- One of three driven gears in a small feed gearbox on a milling head. It drives an upright spindle and also carries the slow gear.
- Datum: this gear's lower face, on the spindle's axis.
- Spindle: 7.94 mm across, runs right through.
- Driving gear: 27 teeth, module 1, 20 degrees, 5 mm wide, on a parallel shaft 27 mm away. It slides into mesh level with the datum face; the ratio is 1:1.
- Slow gear: 36 teeth, bore 14 mm, 5 mm wide, its underside at 12.5 mm. It must turn with this gear.
- Housing roof at 18.5 mm.
- Torque up to 0.8 N m through either gear, at 330 rpm or less.
- Closed, greased box. One per machine, 2,500 a year.

A 1:1 ratio on 27 mm centres at module 1 fixes 27 teeth. I keep the face at 5 mm like its mate. The tooth force is 0.8 / 0.0135 = 59 N, or about 34 MPa at the root, so plain C45 will do without hardening.

Gear and hub are one piece, turned and then hobbed. The hub rises to 17.5 mm, the top of the slow gear and 1 mm under the roof. It is 14.04 mm across, so the slow gear presses on with 0.04 mm of interference, and a small chamfer starts it straight.

A 3 mm cross hole at 9 mm pins the hub to the spindle. It sits in the open stretch between the two gears, where a drift can reach it. At 0.8 N m the pin sees about 100 N at each side, or 14 MPa in shear. The 8 mm bore slides over the spindle for assembly.

The part in CadQuery (millimetres):

```python
"""Middle feed gear."""

from math import acos, asin, cos, degrees, pi, radians, sin, tan
import cadquery as cq


def polar(r, angle):
    return r * cos(radians(angle)), r * sin(radians(angle))


PRESS = 0.04
FEED_BOX = (-29, 84)
FEED_SHAFT = (-72, 12)
FEED_MODULE = 1
CLUSTER_TEETH = (18, 27, 36)
CLUSTER_FACE = 5
CLUSTER_LEVELS = (18, 12.5, -13)
CLUSTER_D = 14
FEED_SHIFT = 7
CLUSTER_Y = -54
CLUSTER_CENTRES = FEED_MODULE * CLUSTER_TEETH[1]
CLUSTER_ANGLE = degrees(asin((FEED_SHAFT[0] - CLUSTER_Y) / CLUSTER_CENTRES))
FORK_Z = FEED_BOX[1] - FEED_SHIFT
SLOW_GEAR_Z = FORK_Z + CLUSTER_LEVELS[0] + 2 * FEED_SHIFT
MIDDLE_GEAR_Z = FORK_Z + CLUSTER_LEVELS[1] + FEED_SHIFT


def flank(module, teeth, backlash):
    """A 20 degree involute from root to tip, as (radius, half the tooth's angle)."""
    pitch_r, pressure = module * teeth / 2, radians(20)
    base, root, tip = pitch_r * cos(pressure), pitch_r - 1.25 * module, pitch_r + module
    half = lambda r: degrees((pi * module - backlash) / 4 / pitch_r + tan(pressure) - pressure - tan(acos(base / r)) + acos(base / r))
    working = [(r, half(r)) for r in (max(base, root), pitch_r, tip)]
    return [(root, half(base))] * (root < base) + working


def toothed(side, teeth, phase=0):
    """The outline of a wheel with a tooth at the phase angle."""
    root, root_half = side[0]
    outline = cq.Workplane("XY").moveTo(*polar(root, phase - root_half))
    for k in range(teeth):
        a = phase + 360 * k / teeth
        up, down = [polar(r, a - h) for r, h in side], [polar(r, a + h) for r, h in reversed(side)]
        if len(side) > 3:
            outline = outline.lineTo(*up[1])
        outline = (
            outline.threePointArc(*up[-2:])
            .threePointArc(polar(side[-1][0], a), down[0])
            .threePointArc(*down[1:3])
        )
        if len(side) > 3:
            outline = outline.lineTo(*down[-1])
        outline = outline.threePointArc(
            polar(root, a + 180 / teeth), polar(root, a + 360 / teeth - root_half)
        )
    return outline.close()


def facing_cluster(teeth):
    return CLUSTER_ANGLE + 180 + 180 / teeth


teeth = CLUSTER_TEETH[1]
hole = 8
hub_d = CLUSTER_D + PRESS
hub = SLOW_GEAR_Z + CLUSTER_FACE - MIDDLE_GEAR_Z
pin = 9
phase = facing_cluster(teeth)

wheel = toothed(flank(FEED_MODULE, teeth, 0.12 * FEED_MODULE), teeth, phase).extrude(CLUSTER_FACE)

# The hub, with a lead-in at its upper end
seat = (
    cq.Workplane("XZ")
    .polyline([(0, 0), (hub_d / 2, 0), (hub_d / 2, hub - 1), (hub_d / 2 - 0.5, hub), (0, hub)])
    .close()
    .revolve(360, (0, 0), (0, 1))
)

cross_hole = cq.Workplane("XZ", origin=(0, 0, pin)).circle(3 / 2).extrude(12, both=True)

result = (
    wheel.union(seat)
    .cut(cq.Workplane("XY", origin=(0, 0, -20)).circle(hole / 2).extrude(40))
    .cut(cross_hole)
)
```
